- One pin on each side of a lift's slider. A scissor arm pivots on it, and its outer end carries the shoe that runs in the side rail.
- All distances count outward from the slider's side face.
- Slider: a 10 mm bore, 30 mm deep. An M5 screw presses on the pin 20.8 mm inside the face.
- Arm: a plastic bush of 10 mm bore, from 0.2 to 7.2 mm. A loose spacer follows, up to 17.1 mm.
- Shoe: acetal with an 8 mm bore, from 17.2 to 34.4 mm, pressed on. The rail's wall is at 34.7 mm.
- Worst loads, with the lift's force limit working: 1.1 kN level on the arm's bush, and 410 N upright between arm and shoe.
- The arm swings 62 degrees, slowly, in dirty water without grease.
- 40 a year.

The pin is a journal, a cantilever and a shoe holder in one, and it lives in sewage. I turn it from 316 bar, which a plastic bush can run on dry.

It has two diameters. The first 47.2 mm are 9.97 mm thick, to slide into the slider's bore and turn freely in the bush. The rest, to 63 mm, is 8.09 mm, a 0.09 mm press in the acetal shoe. The step lies 17.2 mm outside the slider, exactly where the shoe begins, so it is the shoe's stop. The end stays 1.4 mm inside the shoe's outer face and can't scrape the rail.

Bending is worst at the slider's face: 410 N × 21.6 mm upright and 1,100 N × 4.2 mm level make 10 N m together, or 102 MPa in 10 mm. 316 yields at about 205 MPa.

There is no head or groove, since the slider's screw holds it. A small centre hole in the thin end lets both seats be turned true to each other. In a plain 90° cone a 60° tailstock centre would stand on its tip, so the hole has a 60° seat, 3 mm wide at the mouth, and a 1.25 mm pilot. The centre's tip reaches at most 2.6 mm deep, and the pilot ends at 3.1 mm.

The part in FreeCAD (millimetres):

```python
"""Slider pin. Its inner end lies on z = 0, at the bottom of the slider's bore; the slider's side face is at z = 30, and z runs outward."""

import FreeCAD as App
import Part
from FreeCAD import Vector

TIGHT = 0.09
CENTRE = 3  # mouth of a centre hole
PILOT, PILOT_L = 1.25, 1.6  # its pilot, and how far that goes on below the seat
PIN_D = 10
SHOE_BORE = 8
SLIDER_PIN = [(0, 0), (PIN_D - 0.03, 0, 0.5), (PIN_D - 0.03, 47.2, 0.3), (SHOE_BORE + TIGHT, 47.2), (SHOE_BORE + TIGHT, 63, 0.5), (0, 63)]


def corners(profile):
    """The points (radius, 0, z) of a half section, with its chamfers cut."""
    out, plain = [], [Vector(p[0] / 2, 0, p[1]) for p in profile]
    for k, (point, here) in enumerate(zip(profile, plain)):
        near = [plain[k - 1], plain[(k + 1) % len(plain)]]
        out += [here + (q - here).normalize() * point[2] for q in near] if len(point) > 2 else [here]
    return out


def section(profile):
    points = corners(profile)
    return Part.Face(Part.makePolygon(points + points[:1]))


def centre_hole(z):
    """For the tailstock, in the end at z: a seat of 60 degrees, and a pilot that keeps the centre's tip free."""
    seat = (CENTRE - PILOT) / 2 * 3 ** 0.5
    cone = Part.makeCone(PILOT / 2, CENTRE / 2, seat, Vector(0, 0, z - seat))
    pilot = Part.makeCylinder(PILOT / 2, PILOT_L, Vector(0, 0, z - seat - PILOT_L))
    return cone.fuse(pilot)


pin = section(SLIDER_PIN).revolve(Vector(0, 0, 0), Vector(0, 0, 1), 360)
pin = pin.cut(centre_hole(SLIDER_PIN[-1][1]))

result = pin
Part.show(result)
```
